- Finger grip for a clamp screw on a laboratory stand. One locks the clamp to an upright, the other locks a thermometer arm in the clamp.
- It turns a steel M5 x 16 hexagon bolt, head 8 mm across flats and 3.5 mm thick. The bolt must never slip or pull out.
- Measured along the shank from the underside of the bolt's head, the clamp's end face is 8.9 mm away on the arm's side and 10.4 mm on the upright's side, both tightened. The grip must not touch it.
- Users tighten to 500 N mm with bare, perhaps wet, fingers.
- A beaker's rim can lie 30 mm below the screw's axis. The arm's grip reaches just over its edge, where steam rises.
- It is wiped with 70% ethanol.
- Each stand takes two, so 40,000 a year.

Tightening to 500 N mm by hand calls for a wide grip. At 26 mm across, two fingers push with 500 / 26 = 19 N each, and 20 shallow flutes keep wet fingers from slipping.

I mould it in PA6-GF30 round the bolt. The plastic locks on the hexagon and closes over it with 3 mm, so the bolt can neither turn nor pull out, and there is nothing to assemble. The volume of 40,000 a year pays for the mould.

A solid disc of this size would sink and cool slowly. I make it a cup instead, with a wall of about 2 mm, a roof of 2 to 2.5 mm and a hub in the middle. Six ribs, 1 mm thick at their free edges, tie the wall to the hub.

The hub stands 4 mm out of the cup and holds 7.5 mm of the shank, which steadies the bolt. It still clears the nearer clamp face by 1.4 mm.

Once tight, the clamping force runs through the bolt, and the plastic is idle. How it stands the steam is to be tested.

The ethanol decides the plastic. ABS would be the wrong one: it shrinks by about 0.5% as it cools, the steel holds it stretched, and alcohol can crack stretched ABS. The hub could then split and let the bolt slip. PA6-GF30 is held stretched too, but it withstands ethanol, and it softens far above 100 °C. It does take up water and lose some stiffness, so the steam test is to be done on grips of this plastic.

CAD program (build123d, mm):

```python
"""Thumb head, of PA6-GF30 moulded round its bolt. Its open rim is z = 0."""

from build123d import *

THUMB_D, THUMB_H, THUMB_HUB, THUMB_FACE, THUMB_FLUTES = 26, 10, (13, 4), 20, 20
BOLT_L = 16
BOLT_SUNK = 3.5
UP, DOWN = (Align.CENTER, Align.CENTER, Align.MIN), (Align.CENTER, Align.CENTER, Align.MAX)


def make_thumb_bolt():
    """ISO 4017 M5."""
    with BuildPart(mode=Mode.PRIVATE) as bolt:
        with BuildSketch():
            RegularPolygon(4, 6, major_radius=False)
        extrude(amount=3.5)
        Cylinder(2.5, BOLT_L, align=DOWN)
    return bolt.part


r, roof, (hub_d, hub_h) = THUMB_D / 2, THUMB_H - 2.5, THUMB_HUB
with BuildPart() as head:
    with BuildSketch(Plane.XZ) as section:
        Polygon((0, -hub_h), (hub_d / 2 - 0.3, -hub_h), (hub_d / 2, roof), (r - 2.6, roof), (r - 2.3, 0), (r, 0), (r - 0.2, THUMB_H - 1.7),
                (r - 1.5, THUMB_H - 0.5), (THUMB_FACE / 2, THUMB_H - 0.5), (THUMB_FACE / 2 - 0.5, THUMB_H), (0, THUMB_H), align=None)
        fillet([v for v in section.vertices() if abs(v.Y - roof) < 0.01], 0.8)
    revolve()
    with PolarLocations(r + 3, THUMB_FLUTES, 180 / THUMB_FLUTES):
        Cone(3.45, 3.7, THUMB_H, align=UP, mode=Mode.SUBTRACT)
    with BuildSketch(Plane.XY.offset(2)):
        with PolarLocations(r - 4.5, 6):
            Rectangle(5.6, 1)
    extrude(amount=THUMB_H - 4, taper=-1)
    with Locations((0, 0, BOLT_SUNK)):
        add(make_thumb_bolt(), mode=Mode.SUBTRACT)

result = head.part
```
